A hydraulic cylinder helps hold up the robot's arm by pulling on it. I need its piston. It slides in a ground steel bore of 50 mm with oil at up to 185 bar on the rod side and air behind, and passes 25 kN to the rod.

The rod is 28 mm in diameter. Its end has a nose 21 mm across and 2.4 long with an O-ring round it, and an M12 thread 24 deep. The piston's seal is a bought ring, 40 x 50 x 8 mm, that must face the oil and can be stretched by a millimetre or so in radius. There is room for 33 mm of length, and nothing may stand out at the back. Strokes are slow, about 215 mm, many thousand a week. 400 a year.

The piston must run on steel, so I turn it from phosphor bronze, at 49.9 mm for 0.1 mm of play. It is 30 mm long, of which 17 guide it in the bore, behind the seal and clear of the chamfer at the back.

The seal sits in a 40 mm groove at the oil end. The lug in front of it is only 42 mm across, so the ring slips over a 1 mm step, and the oil then presses it against the body.

A recess 28 mm wide and 8 deep centres the rod and houses the O-ring. From the back, a 25 mm counterbore, 15 deep, swallows the M12 screw's head and a hardened washer. Between the two lies a 7 mm web that carries the pull: 25 kN over π x 25 x 7 mm is 45 MPa in shear.

Outside, groove and recess are cut in one chucking, which keeps rod and bore in line.

CAD program (CadQuery, mm):

```python
"""Balancer piston."""

import cadquery as cq

CLEARANCE = {12: 13.5}
RUN = 0.1  # the piston's play in the bore, on the diameter

BARREL_BORE = 50
PULL_ROD_D = 28
PISTON_L, PISTON_RECESS, PISTON_SEAL, PISTON_LUG = 30, 8, (40, BARREL_BORE, 8), (42, 4)  # the seal is stretched over a low lug; the oil presses it against the piston's body
PISTON_SCREW = (CLEARANCE[12], 25, 15)  # hole diameter, counterbore diameter and depth

# (diameter, z)
PISTON_GROOVE = [PISTON_L - PISTON_LUG[1] - z for z in (PISTON_SEAL[2], 0)]
PISTON_OUTSIDE = [
    (BARREL_BORE - 2, 0),
    (BARREL_BORE - RUN, 1),
    (BARREL_BORE - RUN, PISTON_GROOVE[0]),
    (PISTON_SEAL[0], PISTON_GROOVE[0]),
    (PISTON_SEAL[0], PISTON_GROOVE[1]),
    (PISTON_LUG[0], PISTON_GROOVE[1]),
    (PISTON_LUG[0], PISTON_L - 2),
    (PISTON_LUG[0] - 4, PISTON_L),
]
PISTON_INSIDE = [(PULL_ROD_D + 1, PISTON_L), (PULL_ROD_D, PISTON_L - 0.5), (PULL_ROD_D, PISTON_L - PISTON_RECESS)]

profile = [(0, 0), *PISTON_OUTSIDE, *PISTON_INSIDE, (0, PISTON_L - PISTON_RECESS)]

result = (
    cq.Workplane("XZ")
    .polyline([(d / 2, z) for d, z in profile])
    .close()
    .revolve(360, (0, 0, 0), (0, 1, 0))
    .faces("<Z")
    .workplane(origin=(0, 0, 0))
    .cboreHole(*PISTON_SCREW)
)
```
